Air leaves a robot vacuum's dirt bin through a hole in the bin's floor. Round the hole stands a cage, and your filter goes on the outside of it.

The cage's foot is a ring of 50 mm diameter and 2 mm high. Above it, twelve upright bars, each 2 mm wide, stand just inside the same diameter and end 23.2 mm above the floor. A soft cap will close the top; it covers the upper 3 mm of the filter and will be made to fit it.

The fan moves about 1.4 L/s and has 200 Pa for the whole air path, of which the filter may take about half. It meets house dust, hair and fine sand, is knocked out and rinsed by the user, and must come off and go back by hand. 200,000 a year go into new robots.

With foot and cap covered, 18.2 mm of height stays live. Round a 54 mm sleeve, less the bars, that is about 26 cm2, so the air passes at 1,400/26 = 54 cm/s. Polyester felt of 2 mm that passes 1 m/s at 200 Pa then takes about 110 Pa, roughly the half allowed.

Felt also stands being knocked out and rinsed, and it is stiff enough to need no frame of its own; the bars hold it against the suction.

It is a strip, die cut from the roll, closed round a mandrel and welded at its ends. This wastes far less than cutting rings, and no mould is needed.

The sleeve's inside is 49.8 mm, 0.2 mm less than the cage's foot. It is stretched over the foot and seals there without glue. Its height of 23.2 mm ends level with the bars, so the cap lies flat on both.

CAD program (FreeCAD, mm):

```python
"""Filter. A strip of felt closed to a sleeve, which is stretched over the cage's foot."""

import FreeCAD as App
import Part
from FreeCAD import Vector

BIN_WALL = 1.0
BIN_TOP = 54.3
BIN_FLOOR = 29
CAGE_D = 50
FILTER_T = 2
FILTER_Z, FRAME_Z = BIN_FLOOR + BIN_WALL, BIN_TOP - BIN_WALL - 0.1


def ring(outer, inner, height, at=(0, 0)):
    base = Vector(at[0], at[1], 0)
    return Part.makeCylinder(outer / 2, height, base).cut(Part.makeCylinder(inner / 2, height, base))


thickness = FRAME_Z - FILTER_Z

result = ring(CAGE_D - 0.2 + 2 * FILTER_T, CAGE_D - 0.2, thickness)
Part.show(result)
```
